- Steadies a tailless drone in yaw. One hangs under each wing tip; 400 a year.
- Side area: at least 0.022 m² each.
- Datum: the wing's chord plane and the axis of the fin's fixing screw.
- Screw: M4 × 25, nylon, from above, meant to break before the wing does. It comes down through a round seat, 8 mm across, whose face is 11 mm below the plane.
- Slot in the wing tip, 104 mm aft of the screw: 5.3 mm along the chord, 4.5 mm across.
- Wing skin: 10 mm below the plane at the screw, rising toward the trailing edge.
- Side load: 8 N at 25 m/s.
- On the ground the drone rests on its belly and the lower ends of both fins.
- It comes off for transport and is replaced in the field.

It must weigh little at the very tip of the wing, yet hold a thread and take knocks. A hollow PA12 print does both, and no mould is needed.

The fin is about 178 mm long at the root and about 184 mm deep below the wing, and tapers toward the bottom. That gives roughly 0.027 m². The section is symmetrical, so one shape serves both tips; it thins from 11 mm to 7 mm.

Walls are 0.9 mm. The print is solid in the thin last fifth toward the trailing edge, and where force enters: round a hole for an M4 threaded insert, round the rear peg, and over the lowest 20 mm, on which the drone rests. Between insert and peg the hollow is open at the root, so the powder falls out.

A round recess fits over the wing's seat and places the fin. The 4 mm peg only stops it turning, and its slot is longer than the peg, so the two never fight. The upper edge follows the wing skin.

Round the recess the fin swells to 10.2 mm, for a rim of 0.9 mm. The plain section is 9.3 mm thick there and the recess 8.4 mm across, which would leave about 0.4 mm on each flank, too little to print soundly or to take knocks.

The part in build123d (millimetres):

```python
"""Fin. z = 0 is the wing's chord plane, z up and y aft; the fixing screw's axis stands at x = 0, y = 556."""

import math
from build123d import *

ROOT_CHORD = 440
PANEL_SPAN = 780
TIP_CHORD = 240
SWEEP = 31.5
EDGE = 0.9  # half the trailing edge's thickness
GLUE = 0.15
CHORD_STEPS = (0, 0, 4, 13, 27, 43, 60, 76, 89, 98, 100)  # where the heights below stand, per cent of the chord
SECTION_TOP = (1.5, 4.1, 6.9, 7.8, 6.5, 3.9, 1.8, 0.9, 0.5)  # per cent of the chord; the reflex trims at 19 m/s with the elevons 3 degrees up
SECTION_BOTTOM = (1.2, 2.5, 3.8, 4.2, 4.0, 3.7, 3.1, 1.9, 0.7)
FIN_X, FIN_DEPTH = 764, 195  # on the panel
FIN_ROOT, FIN_TIP, FIN_THICK, FIN_WALL = (526, 710), (663, 778), (11, 7), 0.9  # front and back; thickness at root and tip
FIN_HEEL = ((640, -165), (659, -188), (684, -194), (790, -180))
FIN_SCREW_Y = 556
FIN_PEG_Y = 660
FIN_SEAT = -11
CUT, KEEP = Mode.SUBTRACT, Mode.INTERSECT


def tan(angle):
    return math.tan(math.radians(angle))


def solve(rising, target, low, high):
    for _ in range(45):
        mid = (low + high) / 2
        low, high = (mid, high) if rising(mid) < target else (low, mid)
    return mid


def spline(points, t):
    """The point at t, 0 to 1, on the cubic B-spline that these control points steer."""
    spans = len(points) - 3
    k = min(max(int(t * spans), 0), spans - 1)
    knot = [min(max(k + i - 3, 0), spans) / spans for i in range(7)]
    d = list(points[k:k + 4])
    for r in (1, 2, 3):
        for j in range(3, r - 1, -1):
            a = (t - knot[j]) / (knot[j + 4 - r] - knot[j])
            d[j] = [p + a * (q - p) for p, q in zip(d[j - 1], d[j])]
    return d[3]


def wing_row(x):
    """Front, back and heights of the panel's section at x."""
    chord = ROOT_CHORD + (TIP_CHORD - ROOT_CHORD) * x / PANEL_SPAN
    return (x * tan(SWEEP), x * tan(SWEEP) + chord, *(h * chord / 100 for h in SECTION_TOP + SECTION_BOTTOM))


NET_STEPS = [(s,) for s in CHORD_STEPS]


def skin(row, x, u, side):
    """A point of the upper (1) or lower (-1) skin, u running from the front to the back, and the outward normal there."""
    def at(x, u):
        front, back, *heights = row(x)
        share, z = spline(list(zip(CHORD_STEPS, (0, *(heights[:9] if side > 0 else heights[9:]), EDGE))), u)
        return Vector(x, front + (back - front) * share / 100, side * z)
    point = at(x, u)
    return point, ((at(x + 0.01, u) - point).normalized().cross((at(x, u + 1e-5) - point).normalized()) * side).normalized()


def skin_over(row, x, y, side):
    front, back = row(x)[:2]
    return skin(row, x, solve(lambda u: spline(NET_STEPS, u)[0], 100 * (y - front) / (back - front), 0, 1), side)


def height(row, x, y, side, wall=0):
    """z of the skin at x, y, or of a face that lies `wall` inside it."""
    point, normal = skin_over(row, x, y, side)
    return point.Z - wall / normal.Z


def block(x0, x1, y0, y1, z0, z1, mode=Mode.ADD):
    with Locations(((x0 + x1) / 2, (y0 + y1) / 2, (z0 + z1) / 2)):
        Box(abs(x1 - x0), abs(y1 - y0), abs(z1 - z0), mode=mode)


def post(x, y, z0, z1, d, mode=Mode.ADD):
    with Locations((x, y, (z0 + z1) / 2)):
        Cylinder(d / 2, abs(z1 - z0), mode=mode)


def fin_section(z, wall=0):
    f = -z / FIN_DEPTH
    front, back = (a + (b - a) * f for a, b in zip(FIN_ROOT, FIN_TIP))
    half = (FIN_THICK[0] + (FIN_THICK[1] - FIN_THICK[0]) * f) / 2
    shape = [(0, 0), (0.02, 0.4), (0.1, 0.8), (0.3, 1), (0.55, 0.85), (0.8, 0.48), (1, 0.12)]  # share of the chord, of the thickness
    if wall:
        shape = [(0.04, 0.55), *shape[2:-1]]
    lines = [[Vector(s * (half * t - wall), front + (back - front) * u, z) for u, t in shape] for s in (1, -1)]
    ends = [Edge.make_line(lines[0][k], lines[1][k]) for k in ((0, -1) if wall else (-1,))]
    return Face(Wire([*(Edge.make_spline(line, parameters=[math.sqrt(u) for u, _ in shape]) for line in lines), *ends]))


root = [(y, min(height(wing_row, FIN_X + s * FIN_THICK[0] / 2, y, -1) for s in (-1, 1)) - GLUE) for y in range(FIN_ROOT[0] - 6, FIN_ROOT[1] + 1, 19)]
with BuildPart() as room:
    loft([fin_section(2, FIN_WALL), fin_section(-FIN_DEPTH + 22, FIN_WALL)], ruled=True)
    block(-10, 10, 500, FIN_SCREW_Y + 7, -20, 5, CUT)
    block(-10, 10, FIN_PEG_Y - 6, 800, -14, 5, CUT)
with BuildPart() as fin:
    loft([fin_section(0), fin_section(-FIN_DEPTH)], ruled=True)
    post(0, FIN_SCREW_Y, FIN_SEAT - 2, 0, 8.4 + 2 * FIN_WALL)  # swelling that gives the recess a full rim
    with BuildSketch(Plane.YZ):
        with BuildLine():
            Spline(*root)
            Polyline(root[-1], (FIN_HEEL[3][0], root[-1][1]), FIN_HEEL[3], FIN_HEEL[2])
            ThreePointArc(*FIN_HEEL[2::-1])
            Polyline(FIN_HEEL[0], (root[0][0], FIN_HEEL[0][1]), root[0])
        make_face()
    extrude(amount=10, both=True, mode=KEEP)
    add(room.part, mode=CUT)
    post(0, FIN_PEG_Y, -10, 1, 4)
    post(0, FIN_SCREW_Y, FIN_SEAT, 0, 8.4, CUT)
    post(0, FIN_SCREW_Y, FIN_SEAT - 8, 0, 5, CUT)  # for an M4 insert

result = fin.part
```
